We need the upright post on which a sprung drive wheel's carriage slides, in a serving robot. Take z = 0 at the top face of the lower sheet. That sheet is 3 mm thick with a 9 H7 hole. A second 3 mm sheet, also with a 9 H7 hole, has its underside at z = 135. The post must set the distance between the sheets and be held to both by flanged M6 button head screws from outside, 10 mm long, whose 13.6 mm flanges bear on the sheets round the holes.

The carriage runs on PTFE-lined bushes of 12 mm bore, two on each post, 60 mm apart. In mid-travel they sit at z = 21 and 81, and they move 10 mm up and down. Each presses sideways with up to 200 N, in opposite directions. A coil spring of 21.6 mm bore surrounds the post. It works close to wet, mopped floors. We build 4,000 a year.

The post is a spacer, a locating pin and a slideway in one, so it is turned from bar and its running surface ground. Stainless 303 needs no plating, which would alter the fit, and stands mop water.

The body is 11.94 mm across, 0.06 under the bushes' bore, and 135 mm long between its shoulders. At each end an 8.97 mm spigot locates in the 9 H7 hole. It is 2.5 mm long, 0.5 short of the sheet's thickness, so the screw clamps the sheet against the shoulder and not against the spigot.

With the carriage lowest, the bushes' couple of 12 N m gives end reactions of 89 N. At the upper bush that bends the post with 89 × 64 = 5.7 N m, or 34 MPa on 167 mm³. M6 threads 16 mm deep take the screws, and 0.3 mm chamfers lead the ends in.

The model, in build123d:

```python
"""Guide post. Origin: the end of its lower spigot."""

from build123d import *

CRADLE_Z = 27
CRADLE_T = 3
GUIDE_D = 12
GUIDE_PLAY = 0.06
SPIGOT_D, SPIGOT_L, SPIGOT_PLAY, SPIGOT_CHAMFER = 9, 2.5, 0.03, 0.3  # both ends of a guide post stand in reamed holes
BLOCK_H = 68
BLOCK_Z = 47
END_THREAD = 16
SPRING_L = 50
TOWER_Z = BLOCK_Z + BLOCK_H + SPRING_L
GUIDE_FOOT = CRADLE_Z + CRADLE_T
UP = (Align.CENTER, Align.CENTER, Align.MIN)


def peg(at, along, d, length, draft=0.0):
    """A round boss or hole, d across at its start, that widens by the draft."""
    plane = Plane(at, z_dir=along)
    return Solid.make_cone(d / 2, d / 2 + draft * length, length, plane) if draft else Solid.make_cylinder(d / 2, length, plane)


length = TOWER_Z - GUIDE_FOOT + 2 * SPIGOT_L
with BuildPart() as post:
    Cylinder((SPIGOT_D - SPIGOT_PLAY) / 2, length, align=UP)
    with Locations((0, 0, SPIGOT_L)):
        Cylinder((GUIDE_D - GUIDE_PLAY) / 2, TOWER_Z - GUIDE_FOOT, align=UP)
    rims = post.edges().filter_by(GeomType.CIRCLE)
    chamfer(rims.group_by(SortBy.RADIUS)[-1] + rims.group_by(Axis.Z)[0] + rims.group_by(Axis.Z)[-1], SPIGOT_CHAMFER)
    add([peg((0, 0, 0), (0, 0, 1), 6, END_THREAD), peg((0, 0, length), (0, 0, -1), 6, END_THREAD)], mode=Mode.SUBTRACT)

result = post.part
```
